The last piece of a robot arm carries the tool. Distances are along the axis from its rear face. Behind, it fits an 81.86 mm spigot, 9 mm long, with six radial M3 threads at 4.5 mm and a 3 mm clocking pin; a rubber band 9 mm wide covers this joint. In front, at 52 mm, it must offer the face of ISO 9409-1-50-4-M6. Inside sits an electronic module, 60 mm across and 9 thick, with two M3 screws on a 40 mm circle, and behind it a cable coil needs 18 mm of length. Leads pass forward through a 12 mm hole. Two buttons and a socket with M8 bodies face outward at 17 mm. The tool weighs 8 kg, centred up to 250 mm ahead. Its diameter may not exceed the arm's 94 mm. The yearly number is 20.

Nearly every surface is round about one axis, so this is a turning from 6061-T6 bar, with the bolt circle milled and the side holes drilled in a jig. Black anodising resists wiping better than paint on the locating faces.

The front has the standard's 63 mm boss, 31.5 mm recess, four M6 threads on 50 mm and a 6 mm dowel hole. A 13.5 mm floor behind it takes 8 mm of full M6 thread without breaking through.

The rear socket is 82 mm in bore and 9 mm deep. Six countersunk holes put the M3 heads under the rubber band, in a seat of 89 mm diameter, and a notch takes the clocking pin. The tool's 20 N m, plus its weight on the flange's own length, makes 24 N m at the rear face. The spigot's fit can't bear this: with 0.14 mm of play over 9 mm it would let the flange tilt by almost a degree first. The six screws carry it, with at most 2 x 24 / (6 x 0.041) = 195 N along the axis on each, where an M3 screw of class 8.8 shears at over 2 kN. So all six must be in, tight and secured with thread locker.

Between them the body is 91 mm outside and 76 mm inside. The 7.5 mm wall gives the M8 bodies a firm seat. With the module against the floor, 20.5 mm remain for the coil.

The model, in CadQuery:

```python
"""Tool flange. z runs forward along the arm's last axis, from the centre of the last joint's housing: the flange's rear face is at z = 63, its front face at z = 115."""

import math
import cadquery as cq

JOINT_GAP = 1
NOTCH_PLAY = 0.06

# the small joint
R = 47
END = 62
RING = 9
SOCKET = 41
N = 6
RING_M = 3
MATE = END + JOINT_GAP  # the next link begins here
RING_R = R - 3 + 0.5  # seat of the green ring

TOOL_FACE, BOSS_D, BOSS_H, RECESS_D, RECESS_H, TOOL_PCD, TOOL_DOWEL = 115, 63, 6.5, 31.5, 6.2, 50, 6.02
TOOL_FLOOR = TOOL_FACE - 13.5
MODULE_PCD = 40
TOOL_PORT_Z, TOOL_PORT_ANGLES = 80, (105, 206, -30)  # two buttons, the socket
HEAD_BORE = 12
PITCH = {3: 0.5, 6: 1}
CLEAR = {3: 3.4}

TOOL_BODY_R, TOOL_ROOM_R = R - 1.5, SOCKET - 3


def tapped(places, m, depth):
    """Blind threads, with the core hole two pitches deeper."""
    points = places.vals()
    body = places.hole(m, depth)
    return body.newObject(points).hole(round(m - PITCH[m], 1), depth + 2 * PITCH[m])


def outward(r, angle, z):
    """A workplane that faces outward at radius r."""
    a = math.radians(angle)
    x, y = math.cos(a), math.sin(a)
    return cq.Workplane(cq.Plane(origin=(r * x, r * y, z), xDir=(0, 0, -1), normal=(x, y, 0)))


def tool_flange_section():
    """The half section (radius, z)."""
    shoulder, floor = TOOL_FACE - BOSS_H, MATE + RING
    boss_r, recess_r = BOSS_D / 2 - 0.01, RECESS_D / 2
    return [
        (TOOL_ROOM_R, floor),
        (SOCKET, floor),
        (SOCKET, MATE + 0.5),
        (SOCKET + 0.5, MATE),
        (RING_R, MATE),
        (RING_R, floor),
        (TOOL_BODY_R, floor),
        (TOOL_BODY_R, shoulder - 4),
        (TOOL_BODY_R - 4, shoulder),
        (boss_r, shoulder),
        (boss_r, TOOL_FACE - 1),
        (boss_r - 1, TOOL_FACE),
        (recess_r + 1, TOOL_FACE),
        (recess_r, TOOL_FACE - 1),
        (recess_r, TOOL_FACE - RECESS_H),
        (HEAD_BORE / 2, TOOL_FACE - RECESS_H),
        (HEAD_BORE / 2, TOOL_FLOOR),
        (TOOL_ROOM_R, TOOL_FLOOR),
    ]


flange = cq.Workplane("XZ").polyline(tool_flange_section()).close().revolve(360, (0, 0, 0), (0, 1, 0))

front = cq.Workplane("XY", origin=(0, 0, TOOL_FACE))
flange = tapped(flange.copyWorkplane(front).polarArray(TOOL_PCD / 2, 45, 360, 4), 6, 8)
flange = flange.copyWorkplane(front).pushPoints([(0, TOOL_PCD / 2)]).hole(TOOL_DOWEL, 7.5)

module_seat = cq.Workplane(cq.Plane(origin=(0, 0, TOOL_FLOOR), xDir=(1, 0, 0), normal=(0, 0, -1)))
flange = tapped(flange.copyWorkplane(module_seat).pushPoints([(MODULE_PCD / 2, 0), (-MODULE_PCD / 2, 0)]), 3, 6)

for angle in TOOL_PORT_ANGLES:
    port = outward(TOOL_BODY_R, angle, TOOL_PORT_Z)
    flange = flange.copyWorkplane(port).pushPoints([(0, 0)]).hole(8, TOOL_BODY_R - TOOL_ROOM_R + 1)

# The countersunk screws under the green ring
above = 0.6  # how far the cone runs on over the screw's head, on a curved face
head_d = 2 * (1.12 * RING_M + 0.05 + above)
for k in range(N):
    screw = outward(RING_R - 0.2 + above, (k + 0.5) * 360 / N, MATE + RING / 2)
    flange = (
        flange.copyWorkplane(screw)
        .pushPoints([(0, 0)])
        .cskHole(CLEAR[RING_M], head_d, 90, RING_R - SOCKET + 0.5 + above)
    )

# notch for the spigot's clocking pin
notch_depth = (RING + RING_M) / 2 + 0.5
flange = flange.cut(
    cq.Workplane("XY", origin=(SOCKET + 3, 0, MATE))
    .box(8, RING_M + NOTCH_PLAY, notch_depth, centered=(True, True, False))
)

result = flange
```
